A folding handle needs a click at both ends of its 40° lift, and this small sliding part gives it. It sits in a cast, coated pocket, open to the front. At its floor the pocket is 8.6 × 8.4 with 2.5 corners and a 0.4 fillet all round, and it widens by 1° a side toward the front. From the pocket's floor, the handle's hinge pin is 12.9 in front and 1 below the pocket's centre line. The handle's heel has a nose of 1.3 radius, its centre 4.6 from that pin. It stands 30° above the straight line to the floor when folded and 10° below it when lifted. A coil spring, 6.4 outside and 6.3 long when fitted, presses from the floor with 22 N, and up to 35 N as the nose passes over. Rain and dust reach it, and grease can't be renewed. Yearly need is 20,000.

Sliding dry against coated metal with 35 N points to acetal, and the shape is a simple injection moulding, parted at its face.

It is a cup, 5.6 long and 8.4 × 8.2 at its rim. Its sides widen by 1° to 8.6 × 8.4 at the face, as the pocket's do, so at least 0.1 is left on each side all along. The spring sits inside it, against a face 0.8 thick, which keeps the whole detent short.

Across the face runs a ridge with 40° flanks and a 0.9 rounded top, a little over 0.9 high. The nose lies on one flank folded and on the other lifted, so the same spring presses the handle toward whichever end it is at. Passing over, the nose pushes the cup in by just under 1 mm, and there is 1.5 before the rim meets the floor. The rim is chamfered 0.3 to clear the fillet there.

CAD program (CadQuery, mm):

```python
"""Plunger.

The origin is the middle of the cup's face, with X along the hinge pin, Y up and Z toward the pocket's floor.
With the handle folded, the face is 7.1 in front of that floor.
"""

from math import radians, tan
import cadquery as cq

DRAFT = 1
BREAK = 0.3
GAP = 0.4
RUN = 0.1
RIDGE_H = 1.2
RIDGE_R = 0.9
RIDGE_FLANK = 40
PLUNGER_W = 8.4
PLUNGER_H = 8.2
PLUNGER_R = 2.4
PLUNGER_L = 5.6
PLUNGER_T = 0.8
DETENT_SPRING_D = 6.4

# A cup over the detent spring, with a ridge across its face
base = RIDGE_H / tan(radians(RIDGE_FLANK))
spread = PLUNGER_L * tan(radians(DRAFT))  # the draft's growth per side, from the rim to the face

outline = (
    cq.Sketch()
    .rect(PLUNGER_W + 2 * spread, PLUNGER_H + 2 * spread)
    .vertices()
    .fillet(PLUNGER_R + spread)
)
ridge = (
    cq.Sketch()
    .polygon([(-base, 0), (0, -RIDGE_H), (base, 0), (-base, 0)])
    .vertices("<Y")
    .fillet(RIDGE_R)
)
pocket = (
    cq.Workplane("XY", origin=(0, 0, PLUNGER_T))
    .circle(DETENT_SPRING_D / 2 + RUN)
    .extrude(PLUNGER_L, taper=-DRAFT)
)

plunger = (
    cq.Workplane("XY")
    .placeSketch(outline)
    .extrude(PLUNGER_L, taper=DRAFT)
    .faces(">Z")
    .edges()
    .chamfer(BREAK)  # clears the fillet at the pocket's floor
    .union(cq.Workplane("YZ").placeSketch(ridge).extrude(PLUNGER_W / 2 - GAP, both=True))
    .cut(pocket)
)

result = plunger
```
